Motor driver boards live inside a robot's shoulder beam, and a technician must be able to pull one out from behind without opening the beam. This piece carries one board.

Use these axes: x rearward from the beam's middle, y up from mid-height, z along the beam from the piece's back. The beam's lower and upper plates have inner faces at y = ±36 and rear edges at x = 22.5. Each rear edge offers an M3 thread at y = ±39, z = 4. The next board's shelf starts 29 mm along.

The board is 56 × 56 × 1.6 mm, centred, with 3.2 mm holes on a 48 mm square. Solder joints stick out underneath. It weighs little, but plugs get pushed on and pulled off. We need 80 a year.

Sliding out from behind means that the piece is guided by the two beam plates and stopped at their rear edges. A 4 mm plate, 71.4 mm high, runs in the 72 mm gap. Two ears, 3 mm thick, meet the rear edges and take one M3 screw each, so the pull of a plug goes into metal.

With bosses and ears pointing different ways, it would be awkward to mill and too few for a mould. Nylon powder printing makes it in one piece, and PA12 insulates the board. But such prints vary by about ±0.3 mm, so a plate drawn 71.8 mm high could come out at 72.1 mm and jam between the beam plates. At 71.4 mm it comes out at 71.7 mm at most, which leaves at least 0.3 mm of play.

Four Ø7 bosses hold the board 4 mm off the plate, clear of its solder joints. Their 2.3 mm holes are 6.5 deep, for 2.9 mm thread-forming screws, and stop 1.5 mm short of the back.

Between the ears 58 mm stays open, so nothing touches the solder joints under the rear of the 56 mm board.

CAD program (CadQuery, mm):

```python
"""Beam shelf. Slides in from behind, until its ears meet the edges of the beam's floor and roof."""

import cadquery as cq

CLEAR = {2: 2.2, 2.5: 2.9, 3: 3.4, 4: 4.5, 5: 5.5, 6: 6.6, 8: 9}
FLATS = 72
BOARD, BOARD_HOLES, SHELF_T, BOSS_D, BOSS_H = 56, 48, 4, 7, 4
SHELF_PLAY = 0.6  # printed nylon varies by about 0.3 either way
EAR_W = 8
EAR_T = 3
EAR_SCREW = 3
BEAM_W = 45


def shelf_plate(span):
    """Carries a driver board between two plates."""
    return (
        cq.Workplane("XY")
        .box(BOARD, span - SHELF_PLAY, SHELF_T, centered=(True, True, False))
        # Bosses for 2.9 mm thread-forming screws
        .faces(">Z").workplane()
        .rarray(BOARD_HOLES, BOARD_HOLES, 2, 2)
        .circle(BOSS_D / 2)
        .extrude(BOSS_H)
        .faces(">Z").workplane()
        .rarray(BOARD_HOLES, BOARD_HOLES, 2, 2)
        .hole(2.3, 6.5)
    )


ear_y = FLATS / 2 + EAR_SCREW
ears = (
    cq.Workplane("YZ", origin=(BEAM_W / 2, 0, EAR_W / 2))
    .slot2D(2 * ear_y + EAR_W, EAR_W)
    .extrude(EAR_T)
    .pushPoints([(0, 0)])
    .rect(BOARD + 2, EAR_W)
    .cutBlind(EAR_T)
    .pushPoints([(-ear_y, 0), (ear_y, 0)])
    .circle(CLEAR[3] / 2)
    .cutBlind(EAR_T)
)

result = shelf_plate(FLATS).union(ears)
```
